A small outdoor drone shows its nose by a blue light in each cheek. This is the lens of the left one; 100,000 are needed a year.

Measure along the cheek from its nose end, up from the shell seam, and inward from the cheek's face at the seam.

- The nose visor has a notch, open at the seam, from 1.5 to 19.5 mm along. It is 3.2 mm high at the nose end and 2.5 mm at the other, with 0.8 mm upper corners. Its ends slant: before rounding, the top runs only from 1.8 to 18.7 mm along.
- The upper wall is about 1.4 mm thick at the seam and leans inward 0.25 mm per mm of height.
- The lower shell's rim is 1.3 mm thick, with a recess 1.0 mm deep behind it.
- A light board stands 4.4 mm in; leave 1 mm for its diodes.
- Two posts of the lower shell hold the board. Their front faces are 3.35 mm in, from 1.9 to 4.0 and from 17.0 to 19.1 mm along, and reach 1.2 mm above the seam.
- The lens must not fall out, and must survive crashes.
- It is fitted from above, before the visor.

The lens has to fill a notch and stay there without glue, so it is a plug with a flange behind it. Polished, injection-moulded PC, tinted blue, lets the light through and takes knocks that would crack a more brittle plastic.

The plug is 17.8 mm long at the seam and 3.1 mm high, falling to 2.4 mm, and its ends slant with the notch's, which leaves 0.1 mm to the notch at the ends and top. Its front edge is bevelled and ends almost flush with the cheek at the seam.

The 1 mm flange starts 2.1 mm in, behind the leaning wall. It reaches 0.3 mm past the notch at each end, so the lens cannot come out forward. It also drops 0.9 mm below the seam into the 1.0 mm recess, where the lower rim keeps it from sliding out forward until the visor closes. Its back lies 3.1 mm in, leaving 1.3 mm for the diodes. A knock from outside pushes it back 0.25 mm, onto the board's posts, and the diodes still have 1.05 mm.

The part in CadQuery (millimetres):

```python
"""Left light lens."""

import math
import cadquery as cq

THIN = 1.0
LIGHT_FROM, LIGHT_TO, LIGHT_H, LENS_LIP = 1.6, 19.4, (3.1, 2.4), 0.9


def light_outline():
    corners = [(LIGHT_FROM, 0), (LIGHT_TO, 0), (LIGHT_TO - 0.8, LIGHT_H[1]), (LIGHT_FROM + 0.3, LIGHT_H[0])]
    return cq.Sketch().polygon(corners + corners[:1]).vertices("not <Y").fillet(0.8).reset().wires().val()


def tier(wire, z0, z1, inset):
    """A wire raised from z0 to z1, moving in by inset on the way."""
    height = z1 - z0
    taper = math.degrees(math.atan2(inset, height))
    return cq.Workplane(obj=wire).toPending().extrude(height, taper=taper).translate((0, 0, z0))


def make_left_light_lens():
    """x runs along the cheek from its nose end, y up from the seam, and z outward from the cheek's face, so depths inward are negative."""
    outline = light_outline()
    body = tier(outline, -2.1, -0.5, 0.02)
    rim = tier(outline.offset2D(-0.02)[0], -0.5, 0.05, 0.45 - 0.02)
    lip = (
        cq.Workplane("XY")
        .box(LIGHT_TO - LIGHT_FROM + 0.8, 2 + LENS_LIP, THIN, centered=False)
        .translate((LIGHT_FROM - 0.4, -LENS_LIP, -2.1 - THIN))
    )
    return body.union(rim).union(lip)


result = make_left_light_lens()
```
